Two folding blades of a drone's rotor each swing on a bolt with an 8 mm shoulder, the bolts standing 90 mm apart in a hub below the blades; this part ties their upper ends together. At 3,800 rpm each blade pulls outward with 6.3 kN, half of which comes to this part. A low-friction washer 32 mm across lies under it at each bolt and a disc spring 20 mm across presses on top with 740 N, the bolts' length leaving 5 mm for it between washer and spring. It works in spray and rain, and the yearly need is 1,200.

The two pulls oppose each other, so this is a flat tension link with 3.15 kN in it. I cut it by laser from 5 mm 7075-T6 plate and ream both 8 mm holes, because play there would leave the hub with more than its half of the pull.

The ends are 32 mm rounds, to back the whole washer. Between them the link narrows to 24 mm, with 8 mm fillets. A 46 x 10 mm window in the middle takes out about 6 g and leaves 14 x 5 = 70 mm2, so the stress there is 3,150 / 70 = 45 MPa. In the holes, less the 0.5 mm lead-in, the bolts bear with 3,150 / (8 x 4.5) = 88 MPa. Both are far below the alloy's yield, near 500 MPa. Tumbling breaks the edges and anodising protects them.

CAD program (build123d, mm):

```python
"""Blade strap."""

import math
from build123d import *

LEAD_IN = 0.5
PIVOT_X = 45
PIVOT_D = 8
STRAP_W = 24
STRAP_T = 5
STRAP_WINDOW = (46, 10)
SHIM = (32, 1)
DOWN = (0, 0, -1)


def plain(at, along, d, depth, **more):
    return {"at": tuple(at), "along": tuple(along), "d": d, "depth": depth, **more}


def reamed(at, along, d, depth):
    return plain(at, along, d - 0.2, depth, ream=d, countersink=d + 2 * LEAD_IN)


def drill(holes):
    """Takes a list of holes out of the part being built."""
    tools = []
    for hole in holes:
        mouth = Plane(hole["at"], z_dir=hole["along"])
        size = hole.get("ream", hole["d"])
        tool = Solid.make_cylinder(size / 2, hole["depth"], mouth)
        if "tap" in hole:
            tool += Solid.make_cylinder(hole["tap"] / 2, hole["tap_depth"], mouth)
        if "point" in hole:
            tool += Solid.make_cone(size / 2, 0, size / 2 / math.tan(math.radians(hole["point"] / 2)), mouth.offset(hole["depth"]))
        if "countersink" in hole:
            tool += Solid.make_cone(hole["countersink"] / 2, size / 2, (hole["countersink"] - size) / 2, mouth)
        tools.append(tool)
    add(tools, mode=Mode.SUBTRACT)


STRAP_HOLES = [reamed((s * PIVOT_X, 0, STRAP_T), DOWN, PIVOT_D, STRAP_T) for s in (1, -1)]


def strap_outline():
    with BuildSketch() as shape:
        Rectangle(2 * PIVOT_X, STRAP_W)
        with GridLocations(2 * PIVOT_X, 0, 2, 1):
            Circle(SHIM[0] / 2)
        fillet(shape.vertices().filter_by(lambda v: abs(v.Y) > 1), 8)
        SlotOverall(*STRAP_WINDOW, mode=Mode.SUBTRACT)
    return shape.sketch


with BuildPart() as strap:
    extrude(strap_outline(), amount=STRAP_T)
    drill(STRAP_HOLES)

result = strap.part
```
